This part closes a chuck's gear space and backs up its scroll. Height 0 is the backplate's face; angle 0 is the pinion.

- Cavity 104 mm. Hub face at height 27.5, bore 31.75; on a 48 circle, three M4 threads from 90° and three 4 mm pins from 30°, every 120°, pins 8 mm proud.
- Scroll: thrust face at 27.55, radius 28.8 to 36; beyond, teeth reaching back to 24.6.
- Pinion axis at height 19; teeth 23.1 mm across, radius 36 to 51.7. Its inner bearing, 15.95 wide with 3 mm inner corners, fills radius 26 to 35.9, heights 11.55 to 27.45, and loads the cover with 3.8 kN, mostly sideways.
- Boss on the backplate: 44 across, 16.3 high, shifting 0.5 mm any way.
- Four radial M12 screws at height 9.5, from 45° every 90°.

The chuck runs at 2,200 rpm, light on the pinion's side. 400 a year.

The scroll needs a rear thrust face and the pinion's bearing a firm nest, in a space crossed by four screws. Ductile iron runs well against hardened steel. It is turned from bar and milled, as 400 a year won't pay for a pattern.

- A land 71 mm across at height 27.5 meets both hub and scroll. Outside it the face drops to 24, clear of the scroll's teeth.
- A nest 16 mm wide holds the bearing, and a 24 mm pocket gives the pinion room. Their corners are round for the cutter.
- The pins fit with 0.04 mm of play, in blind holes so that they can't walk out. They take the side force, which three M4 screws might not hold by friction.
- A 47 mm recess leaves 1.5 mm round the boss, and 14 mm notches clear the M12 screws.
- Three 12 mm holes, 14 deep, opposite the pinion, remove about 34 g to help the balance.

CAD program (build123d, mm):

```python
"""Cover."""

from build123d import *

BORE_D = 31.75
EDGE = 0.5
CAVITY_D = 104
HUB_Z = 27.5
PLAY = 0.05  # of the journals, the thrust faces and the slip fits
TOE = 36
PINION_Z = 19
STUB_END = 26
POCKET_W = 24
POCKET_R = 4.1
POCKET_FLOOR = PINION_Z - POCKET_W / 2
NEST_W, NEST_R, NEST_Z = 16, 3, 11.5  # room for the inner bearing
NEST_X = STUB_END - 2 * PLAY
COVER_D, COVER_Z = CAVITY_D - 0.2, 4
LAND_D, LAND_Z = 2 * TOE - 1, 24  # the scroll's thrust land
RECESS_D, RECESS_Z, NOTCH_W = 47, 16.5, 14  # room for boss and adjusting screws
POCKET_X = TOE - 0.3
BALANCE_D, BALANCE_L, BALANCE_CIRCLE, BALANCE_ANGLES = 12, 14, 86, (160, 180, 200)  # holes that balance the pinion's pocket
COVER_CIRCLE = 48
COVER_ANGLES = range(90, 360, 120)
COVER_SEAT_Z = 22
M4_HOLE = 4.5
M4_CBORE = 8
ADJUST_ANGLES = range(45, 360, 90)
DOWEL_D = 4
DOWEL_ANGLES = range(30, 360, 120)
DOWEL_REAM_L, DOWEL_DRILL, DOWEL_DRILL_L = 8.2, 3.8, 9.5  # blind in hub and cover, so that no dowel can walk out
UP = (Align.CENTER, Align.CENTER, Align.MIN)


def on_circle(d, angles):
    return Locations(*[Rot(0, 0, a) * Pos(d / 2, 0) for a in angles])


with BuildPart() as cover:
    with BuildSketch(Plane.XZ):
        Polygon((RECESS_D / 2, COVER_Z), (COVER_D / 2 - EDGE, COVER_Z), (COVER_D / 2, COVER_Z + EDGE),
                (COVER_D / 2, LAND_Z - EDGE), (COVER_D / 2 - EDGE, LAND_Z), (LAND_D / 2, LAND_Z), (LAND_D / 2, HUB_Z),
                (BORE_D / 2, HUB_Z), (BORE_D / 2, RECESS_Z), (RECESS_D / 2, RECESS_Z), align=None)
    revolve()
    with BuildSketch(Plane.XY.offset(POCKET_FLOOR)):
        with Locations((POCKET_X + POCKET_W / 2, 0)):
            RectangleRounded(POCKET_W, POCKET_W, POCKET_R)
    extrude(amount=HUB_Z, mode=Mode.SUBTRACT)
    with BuildSketch(Plane.XY.offset(NEST_Z)):
        with Locations((NEST_X + NEST_W / 2, 0)):
            RectangleRounded(NEST_W, NEST_W, NEST_R)
    extrude(amount=HUB_Z, mode=Mode.SUBTRACT)
    with on_circle(COVER_D, ADJUST_ANGLES):
        Box(COVER_D, NOTCH_W, RECESS_Z, align=UP, mode=Mode.SUBTRACT)
    with on_circle(COVER_CIRCLE, COVER_ANGLES):
        Cylinder(M4_CBORE / 2, COVER_SEAT_Z, align=UP, mode=Mode.SUBTRACT)
        Hole(M4_HOLE / 2)
    with Locations((0, 0, HUB_Z)), on_circle(COVER_CIRCLE, DOWEL_ANGLES):
        CounterBoreHole(DOWEL_DRILL / 2, (DOWEL_D + PLAY) / 2, DOWEL_REAM_L, DOWEL_DRILL_L)
    with on_circle(BALANCE_CIRCLE, BALANCE_ANGLES):
        Cylinder(BALANCE_D / 2, COVER_Z + BALANCE_L, align=UP, mode=Mode.SUBTRACT)

result = cover.part
```
